Please design the post that holds a crash buffer in the base of a slewing robot. If the control fails, the arm's energy ends in this post.

Datum: the steel base plate's top, and the buffer's horizontal axis, 42 mm above it.
- Buffer: 50 mm across, 80 mm long, with an M8 thread 12 mm deep in its back.
- Load: 40 kN along the buffer's axis, rarely.
- A turning dog passes 69.5 mm above the plate.
- Sideways from the buffer's axis there are 34 mm toward the slewing axis, where a shoe slides past. Away from it, a guard leaves 31.8 mm at a depth of 32 mm behind the buffer's back.

Each robot has two, so 200 a year. It is dry and dusty inside.

Bending at the foot decides this part: 40 kN × 42 mm = 1.68 kN m.

Flat bar of S235, 63.5 mm wide and 31.75 mm thick, has a section modulus of 10,670 mm³, or 10,230 mm³ with its back edges chamfered, and sees about 164 MPa. A 25.4 mm bar would see about 246 MPa even with square edges, which is past yield. The width backs the buffer's full width and clears the shoe, but toward the guard it takes 31.75 of the 31.8 mm. Rolled bar of this width may be 1 mm over, so a square back edge could foul the guard. Both upright back edges therefore have a 5 mm chamfer, and one post serves on either side: 5 mm nearer the buffer the guard leaves 33.5 mm, so the post clears it by 1.7 mm, and by 0.7 mm if the whole extra 1 mm lies on that side.

The bar is sawn to 66 mm, so the dog clears it by 3.5 mm, and is welded to the base plate. One 9 mm hole goes through at 42 mm height. An M8 × 40 screw from behind reaches 8 mm into the buffer, so a worn buffer can be changed without touching the post.

The part in CadQuery (millimetres):

```python
"""Stop post. Its origin lies under the middle of the face that carries the buffer."""

import cadquery as cq

T19 = 19.05
INCH = 25.4
CLEAR = {3: 3.4, 4: 4.5, 5: 5.5, 6: 6.6, 8: 9, 10: 11, 12: 13.5, 16: 17.5}
DECK_TOP = 135
BASE_TOP = DECK_TOP + T19
STOP_Z = 196
POST_T = 1.25 * INCH
POST_W = 2.5 * INCH
POST_H = 66
POST_CHAMFER = 5  # on both upright back edges, to clear the guard on either side
SLEW_BUFFER = (50, 80, 8, -12)

post = (
    cq.Workplane("XY")
    .box(POST_T, POST_W, POST_H, centered=(False, True, False))
    .edges("|Z and >X")
    .chamfer(POST_CHAMFER)
    .faces(">X")
    .workplane(origin=(POST_T, 0, STOP_Z - BASE_TOP))
    .hole(CLEAR[SLEW_BUFFER[2]])
)

result = post
```
